Design the tread piece for a chain track: 700 a year, 70 on each vehicle.

It is carried by a steel shoe, 65 mm across the track, 20 mm along it and 3 mm thick. Datum: the middle of the shoe's back. The shoe has two 4 mm holes, 50 mm apart across the track, countersunk to 7 mm at the back. Two M3 screws, 25.4 mm apart across the track, come through tapped holes from the back, and their tips stand out 0.5 mm in front.

Shoes follow each other every 25.4 mm. On the upper run they pass between plates 74 mm apart and under a beam 22.3 mm from their backs. One piece may carry 172 N on an edge and pull with 142 N. The vehicle turns by skidding on hall floors and dry paving, which it shouldn't mark or catch on.

Grip and quiet running call for rubber, and 700 equal pieces a year justify a mould. Natural rubber is vulcanised straight onto the shoe. It also flows through the two countersunk holes and anchors itself behind the steel. The bond is lightly loaded: 142 N over 65 x 20 mm is 0.11 MPa in shear. At the crown, 11.5 mm in front of the steel, the same pull also tips the pad: 142 x 11.5 / (65 x 20² / 6) is 0.38 MPa at the bond's edge, which is still little for vulcanised rubber.

The rubber wraps the shoe's edges by 1.5 mm, which makes the pad 68 x 23 mm. That leaves 3 mm to each plate and 2.4 mm to the next pad.

Across the track it is arched, 14.5 mm high in the middle and 4.5 mm at the ends. On a hard floor the ends stay up and can't catch while the vehicle skids round, and under the beam 7.8 mm stays free. The flanks slope and the edges have a 1.5 mm radius, which also helps it out of the mould. Two 3 mm pockets leave room for the screws' tips. M3 screws in the shoe's threads, standing 1.5 mm out in front, form them in the mould and keep the rubber out of the threads; they are unscrewed afterwards. Whether it marks a pale floor has to be tried.

CAD program (FreeCAD, mm):

```python
"""Pad. Bonded to its shoe, and riveted to it by the rubber in the two anchor holes."""

import FreeCAD as App
import Part
from FreeCAD import Vector

K1_SPAN = 25.4
PAD_W, PAD_L = 68, 23  # across and along the track
PAD_H, PAD_EDGE = 14.5, 4.5  # at the crown and at the ends
PAD_TOP_L, PAD_R = 20, 1.5
SHOE_W, SHOE_L, SHOE_T, SHOE_R = 65, 20, 3, 2
PAD_RELIEF_D, PAD_RELIEF_DEEP = 3, 1.5  # room for the screws' tips
ANCHOR_SPAN, ANCHOR_D, ANCHOR_HEAD = 50, 4, 7  # the rubber flows through two countersunk holes of the shoe


def shoe_plate():
    """The shoe before it is tapped; its back lies on z = 0."""
    plate = Part.makeBox(SHOE_W, SHOE_L, SHOE_T, Vector(-SHOE_W / 2, -SHOE_L / 2, 0))
    plate = plate.makeFillet(SHOE_R, [e for e in plate.Edges if abs(e.Length - SHOE_T) < 1e-6])
    sink_depth = (ANCHOR_HEAD - ANCHOR_D) / 2  # 90 degree countersink
    for x in (-ANCHOR_SPAN / 2, ANCHOR_SPAN / 2):
        hole = Part.makeCylinder(ANCHOR_D / 2, SHOE_T, Vector(x, 0, 0))
        sink = Part.makeCone(ANCHOR_HEAD / 2, ANCHOR_D / 2, sink_depth, Vector(x, 0, 0))
        plate = plate.cut(hole.fuse(sink))
    return plate


def pad_body():
    """The rubber's outside: arched across the track, with sloping flanks."""
    left = Vector(-PAD_W / 2 + 0.2, -PAD_L, PAD_EDGE)
    right = Vector(PAD_W / 2 - 0.2, -PAD_L, PAD_EDGE)
    sides = Part.makePolygon([left, Vector(-PAD_W / 2, -PAD_L, 0), Vector(PAD_W / 2, -PAD_L, 0), right])
    crown = Part.Arc(right, Vector(0, -PAD_L, PAD_H), left).toShape()
    arched = Part.Face(Part.Wire(sides.Edges + [crown])).extrude(Vector(0, 2 * PAD_L, 0))

    flanks = Part.makePolygon([
        Vector(-PAD_W, -PAD_L / 2, 0),
        Vector(-PAD_W, PAD_L / 2, 0),
        Vector(-PAD_W, PAD_TOP_L / 2, PAD_H + 1),
        Vector(-PAD_W, -PAD_TOP_L / 2, PAD_H + 1),
        Vector(-PAD_W, -PAD_L / 2, 0),
    ])
    body = arched.common(Part.Face(flanks).extrude(Vector(2 * PAD_W, 0, 0)))
    return body.makeFillet(PAD_R, [e for e in body.Edges if e.CenterOfMass.z > 1])


pad = pad_body().cut(shoe_plate())
for x in (-K1_SPAN / 2, K1_SPAN / 2):
    pad = pad.cut(Part.makeCylinder(PAD_RELIEF_D / 2, PAD_RELIEF_DEEP, Vector(x, 0, SHOE_T)))

result = pad
Part.show(result)
```
